Keep splashes (IP44) out of the charging port at the back of a blender's base, without a loose piece to lose. The wall is ABS, 1.6 mm thick, with an outer radius of 38.9 mm at the port; upwards it leans in by 2.6 degrees.

Taking the port's centre as datum, the opening is 14 x 7.2 mm with corners of 2, and a 3 mm round hole lies 12 mm above it. When open, the closure must swing out of the way of a plug body of 12.35 x 6.5 mm. It is opened by hand every few days for years. One million a year.

A closure that seals, bends and stays attached can be one piece of pressed silicone. Its plug is 14.5 x 7.7 mm, 0.25 mm oversize on every side, and goes 1.4 mm into the 1.6 mm wall. A cover plate 1 mm thick overlaps the opening by 1.2 mm all round, which stops the plug going in too far and gives a fingernail an edge. Plate and plug follow the cone of the base.

A strap 6 mm wide and 1 mm thick leads up to the round hole and is the hinge. Its 3.4 mm stalk fills the 3 mm hole tightly. Behind the wall it swells to 4.2 mm and then tapers to 2.2, so it can be pushed in from outside and doesn't slip back. The swelling is an undercut, but silicone strips off the mould. The seal works only when the user has pushed the plug home.

CAD program (CadQuery, mm):

```python
"""Port flap. The origin lies on the base's axis, level with the port's centre; +Y points out through the port."""

import cadquery as cq

BASE_H, FOOT_R, TOP_R = 93, 39.2, 35.6
WRAP_Z = 14
BOARD_T = 1.6
BOARD_Z = 17
PORT = (14, 7.2, 2)
PORT_Z, TETHER = BOARD_Z + BOARD_T + 1.6, 12


def base_r(z):
    return FOOT_R + (TOP_R - FOOT_R) * (z - WRAP_Z) / (BASE_H - WRAP_Z)


def core(depth, origin):
    """The base's cone, so far under its skin, for a piece whose origin is at that height."""
    return cq.Workplane(
        obj=cq.Solid.makeCone(
            base_r(0) - depth, base_r(BASE_H) - depth, BASE_H, pnt=cq.Vector(0, 0, -origin)
        )
    )


def patch(size, grow, outer, inner, origin, z=0):
    """A rounded patch of the base's wall between two depths, behind."""
    return (
        cq.Workplane("XZ", origin=(0, 0, z))
        .rect(size[0] + 2 * grow, size[1] + 2 * grow)
        .extrude(-2 * FOOT_R)
        .edges("|Y")
        .fillet(size[2] + grow)
        .intersect(core(outer, origin))
        .cut(core(inner, origin))
    )


r = base_r(PORT_Z + TETHER)
pin = (
    cq.Workplane("XY", origin=(0, 0, TETHER))
    .polyline([
        (0, r + 0.5), (0, r - 4.2), (1.1, r - 4.2), (2.1, r - 2.5),
        (2.1, r - 2), (1.7, r - 2), (1.7, r + 0.5),
    ])
    .close()
    .revolve(360, (0, 0, 0), (0, 1, 0))
)
flap = (
    patch(PORT, 1.2, -1, 0, PORT_Z)
    .union(patch((6, TETHER + 3, 2.5), 0, -1, 0, PORT_Z, TETHER / 2 + 1.5))
    .union(patch(PORT, 0.25, -0.5, 1.4, PORT_Z))
    .union(pin)
)

result = flap
```
